- Front cover of the battery and control box on a glass lifter; keeps rain out and shows the warning lamps.
- Datum: centre of the lid's outer face, seen from the front.
- Box: 390 × 190 mm outside, open toward the lid. Its edge ends 4.9 mm behind the datum face and presses into a 5 mm foam gasket.
- Four pillars with M6 threads at (±184, ±84) mm draw the lid home, with sealing washers 1.6 mm thick behind it.
- Two clips under the box hook over an edge standing 5 mm below its floor.
- Lamps: visible through an opening about 30 × 115 mm, centred at (-35, -6) mm. A clear acrylic pane, 52 × 136 × 2 mm, is glued behind it and keeps the rain out.
- An M4 earth stud is needed inside, at (152, -3) mm, flush in front under a film label.
- Quantity: 50 a year.

A shallow tray sheds rain better than a flat plate, because its rim covers the joint. It is laser-cut from 1.5 mm DC01 and folded on four sides; the corners are welded shut before painting.

The outside is 400 × 200 mm. This stands 5 mm beyond the box all round, as the clips need, and leaves 3.5 mm between rim and box for easy fitting. The rim is 15 mm deep and overlaps the box's edge by about 10 mm.

With 1.5 mm sheet, the inner face lies 3.4 mm from that edge, so the 5 mm gasket is squeezed by a third. The pillars set this distance, whatever the screws' torque.

Four 6.6 mm holes take the M6 screws. The lamp opening is 32 × 116 mm with 4 mm corners, which a laser cuts in the same pass. A 4.2 mm hole takes a pressed-in earth stud whose head lies flush under the label.

The part in build123d (millimetres):

```python
"""Box lid. Its face is at z = 0, and x runs to the left."""

from build123d import *

CLEAR = {3: 3.4, 4: 4.5, 5: 5.5, 6: 6.6, 8: 9, 10: 11}
BAR_X = 184
BOX_UP = 855
LID_W = 400
LID_H = 200
LID_RIM = 15
SHEET = 1.5
PILLAR_UP = 84
PILLARS = [(a * BAR_X, b * PILLAR_UP) for a in (1, -1) for b in (1, -1)]
WINDOW_AT = (-35, -6)
WINDOW_W = 32
WINDOW_H = 116
CLINCH_HOLE = 4.2
LID_EARTH = (152, 852)
RIGHT, LEFT, UP, DOWN, FRONT, BACK = (Vector(v) for v in ((1, 0, 0), (-1, 0, 0), (0, 1, 0), (0, -1, 0), (0, 0, 1), (0, 0, -1)))
STANDING = (Align.CENTER, Align.CENTER, Align.MIN)
SIDES = (1, -1)


def outline(*corners, plane=Plane.XY):
    """A polygon; a third number rounds that corner."""
    points = [c[:2] for c in corners]
    if sum(a[0] * b[1] - a[1] * b[0] for a, b in zip(points, points[1:] + points[:1])) < 0:
        points.reverse()
    with BuildSketch(plane) as sketch:
        Polygon(*points, align=None)
        for x, y, *radius in corners:
            if radius and radius[0]:
                fillet(sketch.vertices().sort_by_distance((x, y, 0))[0], radius[0])
    return sketch.sketch


def strip(path, t, r, plane):
    """The section of bent sheet: path is one face, the metal lies to its left, r is the inside radius."""
    ways = [(Vector(b) - Vector(a)).normalized() for a, b in zip(path, path[1:])]
    near, far = [], []
    for point, a, b in zip(path, ways[:1] + ways, ways + ways[-1:]):
        other = Vector(point) + Vector(-a.Y - b.Y, a.X + b.X) * (t / (1 + a.dot(b)))
        turn = a.cross(b).Z
        radii = (0, 0) if abs(turn) < 1e-6 else (r + t, r) if turn > 0 else (r, r + t)
        near.append((*point, radii[0]))
        far.append((other.X, other.Y, radii[1]))
    return outline(*near, *far[::-1], plane=plane)


def rod(at, along, d, length, mode=Mode.ADD):
    with Locations(Plane(at, z_dir=along)):
        Cylinder(d / 2, length, align=STANDING, mode=mode)


def block(x, y, z, mode=Mode.ADD):
    """A box between two values on each axis."""
    with Locations((sum(x) / 2, sum(y) / 2, sum(z) / 2)):
        Box(abs(x[1] - x[0]), abs(y[1] - y[0]), abs(z[1] - z[0]), mode=mode)


def bore(at, along, d, depth):
    rod(at, along, d, depth, Mode.SUBTRACT)


def holes(points, d, depth, z=0):
    for x, y in points:
        bore((x, y, z), FRONT, d, depth)


def tray(w, h, depth):
    """Sheet folded up on four sides."""
    bend, gap = 2 * SHEET, SHEET + 0.2  # the corners are drawn as folded; they are TIG-welded shut before painting
    with BuildPart() as part:
        for plane, across, along, way in ((Plane.XZ, w, h, UP), (Plane.YZ, h, w, RIGHT)):
            extrude(strip([(-across / 2, depth), (-across / 2, 0), (across / 2, 0), (across / 2, depth)], SHEET, SHEET, plane), along / 2 - bend - 1, both=True)
        for s in SIDES:
            block((s * w / 2, s * (w / 2 - SHEET)), (gap - h / 2, h / 2 - gap), (bend + 1, depth))
            block((gap - w / 2, w / 2 - gap), (s * h / 2, s * (h / 2 - SHEET)), (bend + 1, depth))
    return part.part


def window_sketch(play=0):
    with BuildSketch() as sketch:
        RectangleRounded(WINDOW_W - play, WINDOW_H - play, 4)
    return sketch.sketch


with BuildPart() as part:
    add(tray(LID_W, LID_H, LID_RIM))
    holes(PILLARS, CLEAR[6], SHEET)
    holes([(-LID_EARTH[0], LID_EARTH[1] - BOX_UP)], CLINCH_HOLE, SHEET)  # under the overlay
    extrude(Pos(-WINDOW_AT[0], WINDOW_AT[1]) * window_sketch(), SHEET, mode=Mode.SUBTRACT)

result = part.part
```
